Each side brush of a sweeping robot can give way inward when knocked and float up and down; this block joins the two motions, one on the left and one on the right, 400 a year. All sizes start from the axis of a fixed upright post, 12 mm thick, with 24.4 mm between its shoulders. The brush arm hangs on a level 8 mm pin that crosses the machine 16 mm ahead of the post at mid height; the arm's ears are 46.8 mm apart, centred 10 mm inboard. An 8 mm grooved pin must stand up from the block 29 mm ahead of the post, where a spring pulls sideways on it with up to 58 N, 20 mm above the block. The same pin stops the swing, at both ends of a slot in the 8 mm base plate, whose underside lies 4 mm above the block. When the robot turns against an obstacle, its wheels can press the brush inward with 540 N, 71 mm ahead of the post. Both pivots run dry in dust, in plastic bushes with 1 mm flanges, 14 mm outside on the post and 10 mm on the pin.

Left and right need mirrored positions, but not two parts. All three bores go right through and the arm's pin lies at mid height, so the block turned over serves the other side.

The neighbours give two sizes. Two bush flanges and 0.4 mm of play leave 22 mm of height on the post; two flanges and 0.8 mm of play leave 44 mm between the ears. The length is 49 mm: 12 mm behind the post's axis and 8 mm ahead of the spring pin's.

The level bore passes between the two upright ones with 4 mm of metal on each side. The spring pin is pressed 12 mm deep into its 8 mm hole; 58 N at 20 mm make only 1.2 N m there. The stop loads it harder: 540 N x 71 / 29 is 1.3 kN, and at the middle of the base plate, 8 mm above the block, that makes 10.6 N m. It bends the steel pin with 210 MPa and presses on the hole's edge with 110 MPa, under half of the 240 MPa at which 6061-T6 yields, so both hold.

It is sawn from 6061-T6 bar, bored, tumbled and anodised.

CAD program (OpenSCAD, mm):

```openscad
// Swing block. About the brush arm's pin. Turned over, it serves the other side.

$fn = 96;

BRUSH_PIVOT_Y = -141;
SWING_X = 10;
SWING_Y = -125;
SWING_BLOCK = [44, 49, 22];
SWING_POST = [12, 6.2];
SWING_FLANGE = [24, 2.8];
SWING_REACH = 29;
SWING_PIN = [8, 35];

w = SWING_BLOCK[0];
length = SWING_BLOCK[1];
h = SWING_BLOCK[2];
y = SWING_Y - BRUSH_PIVOT_Y;
rear = y + SWING_FLANGE[0] / 2;

difference() {
    translate([-w / 2, rear - length, -h / 2])
        cube(SWING_BLOCK);
    rotate([90, 0, 90])
        cylinder(d = 10, h = 2 * w, center = true);
    translate([SWING_X, y, 0])
        cylinder(d = SWING_POST[0] + 2, h = 2 * h, center = true);
    translate([SWING_X, y - SWING_REACH, 0])
        cylinder(d = SWING_PIN[0], h = 2 * h, center = true);
}
```
